Requirements for the hinge of a battery strap, outside on a drone's wall:
- The strap is a metal bar 14 mm wide and 3 mm thick. It turns on an M3 bolt whose axis is 8 mm off the wall. Shut, the bar lies 9 to 12 mm off the wall.
- It opens 180 degrees, must rest there on a stop, and must stay wherever the hand leaves it. A wave washer on each side of the strap, in a 0.6 mm gap, gives the friction.
- The M3 x 25 bolt has a lock nut 4 mm high.
- The wall is 3 mm polypropylene; M3 countersunk screws with nuts behind it can be used. An opening begins 7 mm from the pivot on the strap's shut side; the other side is free for 20 mm.
- The strap holds two 0.95 kg batteries. A 5 g jolt outward puts 47 N on the hinge.
- Sun, rain, -5 to 45 °C. 160 a year.

A fork on a wide base does the job. The cheeks stand 15.2 mm apart, which is the strap plus 0.6 mm on each side for the washers. At 2.8 mm thick they make the fork 20.8 mm wide, so the 25 mm bolt still fills its lock nut.

The open strap turns over to lie 4 to 7 mm off the wall. A heel that rises to 4 mm off the wall is therefore the stop.

I print the hinge solid in ASA, which stands sunlight, lying on its base. The pull then goes across the layers, but it is small: 47 N on two cheeks, each with (8 - 3.3) x 2.8 = 13 mm² beside the bolt, is 1.8 MPa.

The base is 39 mm wide and 3 mm thick. Its two countersunk screws sit 14.5 mm from the middle, just clear of the cheeks. It reaches only 4 mm toward the wall's opening.

The model, in build123d:

```python
"""Strap hinge. A fork on a wide base, with a screw each side; the open strap lies on its heel."""

from build123d import *

CLEAR = {2.5: 2.9, 3: 3.4, 4: 4.5, 8: 9}  # clearance holes for M2.5 to M8
STRAP_W, STRAP_T, STRAP_X, PIVOT_HOLE, KNUCKLE_D = 14, 3, 9, 3.3, 8
HINGE_OUT = 8
HINGE_BASE_W, HINGE_BASE_T, HINGE_HEEL, HINGE_SCREW, CHEEK_T = 39, 3, 8, (14.5, 2), 2.8
PIVOT_GAP = 0.6  # for a wave washer each side, whose friction keeps the strap where it is put
HEEL_T = 2 * HINGE_OUT - STRAP_X - STRAP_T
FORK_X = STRAP_W / 2 + PIVOT_GAP + CHEEK_T

with BuildPart() as hinge:
    with Locations((0, -KNUCKLE_D / 2, 0)):
        Box(HINGE_BASE_W, KNUCKLE_D / 2 + HINGE_HEEL, HINGE_BASE_T, align=(Align.CENTER, Align.MIN, Align.MIN))
    fillet(hinge.edges().filter_by(Axis.Z), 2)
    with Locations((0, HINGE_HEEL, 0)):
        Box(2 * FORK_X, HINGE_HEEL - KNUCKLE_D / 2, HEEL_T, align=(Align.CENTER, Align.MAX, Align.MIN))
    with Locations([(side * HINGE_SCREW[0], HINGE_SCREW[1], HINGE_BASE_T) for side in (-1, 1)]):
        CounterSinkHole(CLEAR[3] / 2, 3.56, counter_sink_angle=90)
    for x in (-FORK_X, FORK_X - CHEEK_T):
        with BuildSketch(Plane.YZ.offset(x)):
            Rectangle(KNUCKLE_D, HINGE_OUT, align=(Align.CENTER, Align.MIN))
            with Locations((0, HINGE_OUT)):
                Circle(KNUCKLE_D / 2)
                Circle(PIVOT_HOLE / 2, mode=Mode.SUBTRACT)
    extrude(amount=CHEEK_T)

result = hinge.part
```
